This bracket hinges a folding quadcopter's left arms to its body: one at the front, one turned over about the cross axis at the rear. We need 600 a year. The datum is the fold axis at mid-height.

Two body plates lie 30 mm apart, with their edge 13.5 mm inboard. Each has M3 screws 27 and 42 mm inboard, at 6 mm forward and 32 mm aft. The lower plate also has 3 mm dowels midway between each pair.

The open arm points 34° forward of straight out and folds aft by 121°. The axis leans 9° about the open arm, top forward and inboard. The 23 mm wide knuckle stops 11.6 mm from the axis, between two 10 mm bushes that stand 0.5 mm inward.

A 7 mm lock pin, 8 mm above the middle, and a 9 mm wire liner, 1.5 mm below and forward of it, run inboard, 31° aft of the open arm. The pin's spring bears on the fork 35 mm from the axis. Its 4 mm stem runs on to a knob, whose 7 mm hub may sink to 44 mm from the axis as the lock wears. A 3 mm dowel pressed into the fork, 7 mm forward of the stem and from 38 mm inboard, keeps the knob level. Bending is 8.4 N·m.

Clamp foot, hinge cheeks and lock bore must hold their angles to each other, so I mill them in one piece from 7075-T6. The foot is 30 mm high and fills the space between the plates. Because the fork is also used turned over, both faces have dowel holes as well as threads.

The cheeks stand 24.2 mm apart: the 23 mm knuckle, two bush ends of 0.5 mm and 0.1 mm of play a side. They are 3 mm thick at the bushes. The bending gives 8.4 / 0.0272 = 310 N a cheek, or 10 MPa in a 10 mm bore. Farther out they only cover the arm's socket, so they are relieved inside to 1.5 mm.

A flat floor 11.6 mm from the axis stops the arm both ways. The lock bore and wire way enter through it. To save mass, both faces of the foot have 4 mm deep reliefs, and its leg has an 8 mm slot.

The part in CadQuery (millimetres):

```python
"""Left fork."""

import math
import cadquery as cq

PIVOT_X, PIVOT_Y = 68, 132  # fold axes
ARM_ANGLE = 34  # open arm, from the cross axis
FOLD = 121
LEAN = 9  # of the fold axis about the tube, so that folded front and rear arms pass each other
M3 = 3
M3_DEEP = 7.5
M3_CORE, M3_CORE_DEEP = 2.5, 8.5
DOWEL_D = 3
DOWEL_DEEP = 5.5
GAP = 30  # between the plates
BODY_X = 54.5
FORK_SCREW_X, FORK_SCREW_Y = (26, 41), (100, 138)
FOOT_EDGE, FOOT_SPINE_X, FOOT_LEG_W, FOOT_BLOCK_Y = 4, 53, 7, 125
FOOT_STEP_X = BODY_X + 0.3
FOOT_RELIEF, FOOT_RELIEF_Y, FOOT_RELIEF_W, LEG_SLOT_W, LEG_SLOT_S, LEG_SLOT_Z = 4, 134, 25, 8, 19, -1.5  # lightening: both faces of the block, and the middle of the leg
FORK_EAR_X, FORK_EAR_Y, FORK_EAR_END_X = 79, 111, 60  # the ear's slanted edge clears the clamp nut of the arm that folds past it
TONGUE_L, TONGUE_IN, TONGUE_OUT = 36, 12, 13.5
FORK_INSIDE_R, FORK_OUTSIDE_R, FORK_BLANK = 5.5, 1.5, 40
CHEEK_T = 3
TONGUE_T, TONGUE_RELIEF_S = 1.5, 9  # beyond the bushes the cheeks only cover the socket, and are relieved on the inside
SOCKET_W, SOCKET_PLAY = 23, 0.1
THRUST_T = 0.5  # the bushes stand so far out of the cheeks, toward the socket
FORK_GAP = SOCKET_W + 2 * (THRUST_T + SOCKET_PLAY)
FORK_HEAD = FORK_GAP + 2 * CHEEK_T
FORK_FLOOR = SOCKET_W / 2 + SOCKET_PLAY
LOCK_ANGLE = FOLD - 90  # the lock pin stands square to the folded arm
SIGHT_S, SIGHT_PITCH, SIGHT_D = 31, 6.5, 3  # three holes across the tongue's end
WIRE_D, WIRE_T, WIRE_Z = 9, 1.5, -1.5  # wire way through the foot, just outside the fold axis, where the wires keep their length as the arm folds
LINER_SET = 0.2
LINER_RIM_T = 1
LINER_SEAT_D = 10
BUSH_D = 10
LEAD_IN, DRILL_POINT = 0.3, 118
LOCK_Z = 8
LOCK_D = 7
LOCK_TIP = 7.5
LOCK_TRAVEL = 4.5
LOCK_BODY_L = 15
LOCK_GUIDE_L = 8
LOCK_STEM_HOLE = 4.1
LOCK_SEAT = 44
LOCK_FLOOR = LOCK_TIP + LOCK_BODY_L + LOCK_GUIDE_L + LOCK_TRAVEL
KNOB_HOLE = 7.5
GUIDE_Y = 7
GUIDE_S = 38
ORIGIN, X_AXIS, Y_AXIS, Z_AXIS = (0, 0, 0), (1, 0, 0), (0, 1, 0), (0, 0, 1)
HINGE = cq.Location(ORIGIN, Z_AXIS, ARM_ANGLE) * cq.Location(ORIGIN, X_AXIS, -LEAN)  # in the right fork: x along the arm, z along the fold axis
LOCK = HINGE * cq.Location(ORIGIN, Z_AXIS, -LOCK_ANGLE)  # x along the lock pin, outward


def polar(radius, angle):
    return radius * math.cos(math.radians(angle)), radius * math.sin(math.radians(angle))


def round_corners(body, points, radius):
    """Fillets the upright edges that stand on the given points of the outline."""
    corners = [cq.Vector(x, y, 0) for x, y in points]
    return body.edges("|Z").filter(lambda e: any((e.Center() - p).Length < 1e-3 for p in corners)).fillet(radius)


def fork_blank():
    """Foot, ear and tongue of the right fork, about the fold axis."""
    along, across = cq.Vector(*polar(1, ARM_ANGLE)), cq.Vector(*polar(1, ARM_ANGLE + 90))
    inboard, front = FORK_SCREW_X[0] - FOOT_EDGE, FORK_SCREW_Y[1] + FOOT_EDGE
    back, leg = FORK_SCREW_Y[0] - FOOT_LEG_W / 2, FORK_SCREW_Y[0] + FOOT_LEG_W / 2
    foot = [(inboard, front), (inboard, FOOT_BLOCK_Y), (FOOT_SPINE_X, FOOT_BLOCK_Y), (FOOT_SPINE_X, leg), (inboard, leg), (inboard, back), (FORK_EAR_END_X, back), (FORK_EAR_X, FORK_EAR_Y)]
    ear_root = (FORK_EAR_X - PIVOT_X + TONGUE_IN * across.x) / along.x
    outer_root = (front - PIVOT_Y - TONGUE_OUT * across.y) / along.y
    tongue = [(ear_root, -TONGUE_IN), (TONGUE_L, -TONGUE_IN), (TONGUE_L, TONGUE_OUT), (outer_root, TONGUE_OUT)]
    points = [(x - PIVOT_X, y - PIVOT_Y) for x, y in foot]
    points += [(along * s + across * a).toTuple()[:2] for s, a in tongue]
    hollows = [points[i] for i in (2, 3, 8, 11)]
    tips = [p for p in points if p not in hollows]
    blank = cq.Workplane("XY").workplane(offset=-FORK_BLANK / 2).polyline(points).close().extrude(FORK_BLANK)
    blank = round_corners(blank, hollows, FORK_INSIDE_R)
    return round_corners(blank, tips, FORK_OUTSIDE_R)


def cheek_field(way):
    """What is faced off the upper (1) or lower (-1) cheek, in the lock's frame: all that lies outboard of the plates' edge."""
    out_x, out_y, out_z = (LOCK.inverse * cq.Location((1, 0, 0))).toTuple()[0]
    edge = lambda t: (BODY_X - PIVOT_X - 0.5 - out_y * t - out_z * way * FORK_HEAD / 2) / out_x
    reach = TONGUE_L + FORK_FLOOR
    return [(edge(-reach), -reach), (reach, -reach), (reach, reach), (edge(reach), reach)]


def lock_plane(s):
    """Square to the lock pin, s inboard of the fold axis: x down the fold axis, z outward."""
    return cq.Workplane(cq.Plane(LOCK * cq.Location((-s, 0, 0), Y_AXIS, 90)))


FOOT_HOLES = [(x - PIVOT_X, y - PIVOT_Y) for x in FORK_SCREW_X for y in FORK_SCREW_Y]
FOOT_DOWELS = [(sum(FORK_SCREW_X) / 2 - PIVOT_X, y - PIVOT_Y) for y in FORK_SCREW_Y]  # in both faces, since a rear fork is turned over


def make_right_fork():
    span = 2 * (TONGUE_L + FORK_FLOOR)
    fork = fork_blank()
    for way in (1, -1):
        # seats of the plates
        seat = cq.Workplane("XY").box(span, span, FORK_BLANK)
        fork = fork.cut(seat.translate((FOOT_STEP_X - PIVOT_X - span / 2, 0, way * (GAP + FORK_BLANK) / 2)))
        field = cq.Workplane(cq.Plane(LOCK)).workplane(offset=way * FORK_HEAD / 2)
        fork = fork.cut(field.polyline(cheek_field(way)).close().extrude(way * GAP))

    # room for the socket; its floor stops the arm both ways
    room = cq.Workplane("XY").box(span, span, FORK_GAP, centered=(False, True, True)).translate((-FORK_FLOOR, 0, 0))
    fork = fork.cut(room.val().moved(LOCK))
    relief = cq.Workplane("XY").box(span, span, FORK_HEAD - 2 * TONGUE_T, centered=(False, True, True)).translate((TONGUE_RELIEF_S, 0, 0))
    fork = fork.cut(relief.val().moved(LOCK))

    pocket = cq.Workplane("XY").box(TONGUE_L, FOOT_RELIEF_W, FOOT_RELIEF).edges("|Z").fillet(FORK_INSIDE_R)
    pocket = pocket.translate((FOOT_SPINE_X - PIVOT_X - TONGUE_L / 2, FOOT_RELIEF_Y - PIVOT_Y - FOOT_RELIEF_W / 2, 0))
    for way in (1, -1):
        fork = fork.cut(pocket.translate((0, 0, way * (GAP - FOOT_RELIEF) / 2)))
    slot = cq.Workplane("XY").box(span, span, LEG_SLOT_W, centered=(False, False, True))
    slot = slot.translate((-LEG_SLOT_S - span, FOOT_BLOCK_Y - PIVOT_Y - FORK_INSIDE_R - span, LEG_SLOT_Z))
    fork = fork.cut(slot.val().moved(LOCK))

    # bushes and sight holes
    for turn in (0, 180):
        cheek = cq.Workplane(cq.Plane(HINGE * cq.Location(ORIGIN, X_AXIS, turn) * cq.Location((0, 0, FORK_HEAD / 2))))
        fork = fork.copyWorkplane(cheek).pushPoints([(0, 0)]).cskHole(BUSH_D, BUSH_D + 2 * LEAD_IN, 90, FORK_HEAD / 2)
        sights = [(SIGHT_S, i * SIGHT_PITCH) for i in (-1, 0, 1)]
        fork = fork.copyWorkplane(cheek).pushPoints(sights).hole(SIGHT_D, FORK_HEAD / 2)

    # lock pin and wire way, in the floor
    floor = lock_plane(FORK_FLOOR)
    lock_at, wire_at = [(-LOCK_Z, 0)], [(-WIRE_Z, WIRE_T)]
    fork = fork.copyWorkplane(floor).pushPoints(lock_at).cskHole(LOCK_D, LOCK_D + 2 * LEAD_IN, DRILL_POINT, LOCK_FLOOR - FORK_FLOOR)
    fork = fork.copyWorkplane(floor).pushPoints(lock_at).hole(LOCK_STEM_HOLE, span)
    fork = fork.copyWorkplane(floor).pushPoints(wire_at).hole(LINER_SEAT_D, LINER_SET + LINER_RIM_T)
    liner_seat = lock_plane(FORK_FLOOR + LINER_SET + LINER_RIM_T)
    fork = fork.copyWorkplane(liner_seat).pushPoints(wire_at).cskHole(WIRE_D, WIRE_D + 2 * LEAD_IN, DRILL_POINT, span)
    for s, y, d in ((LOCK_SEAT, 0, KNOB_HOLE), (GUIDE_S, GUIDE_Y, DOWEL_D)):
        fork = fork.copyWorkplane(lock_plane(s)).pushPoints([(-LOCK_Z, y)]).hole(d, span)

    # screws and dowels of the plates
    for way in (1, -1):
        face = cq.Workplane(cq.Plane(origin=(0, 0, way * GAP / 2), xDir=(1, 0, 0), normal=(0, 0, way)))
        screws = [(x, way * y) for x, y in FOOT_HOLES]
        dowels = [(x, way * y) for x, y in FOOT_DOWELS]
        fork = fork.copyWorkplane(face).pushPoints(screws).hole(M3, M3_DEEP)
        fork = fork.copyWorkplane(face).pushPoints(screws).hole(M3_CORE, M3_CORE_DEEP)
        fork = fork.copyWorkplane(face).pushPoints(dowels).cskHole(DOWEL_D, DOWEL_D + 2 * LEAD_IN, 90, DOWEL_DEEP)
    return fork


result = make_right_fork().mirror("YZ")
```
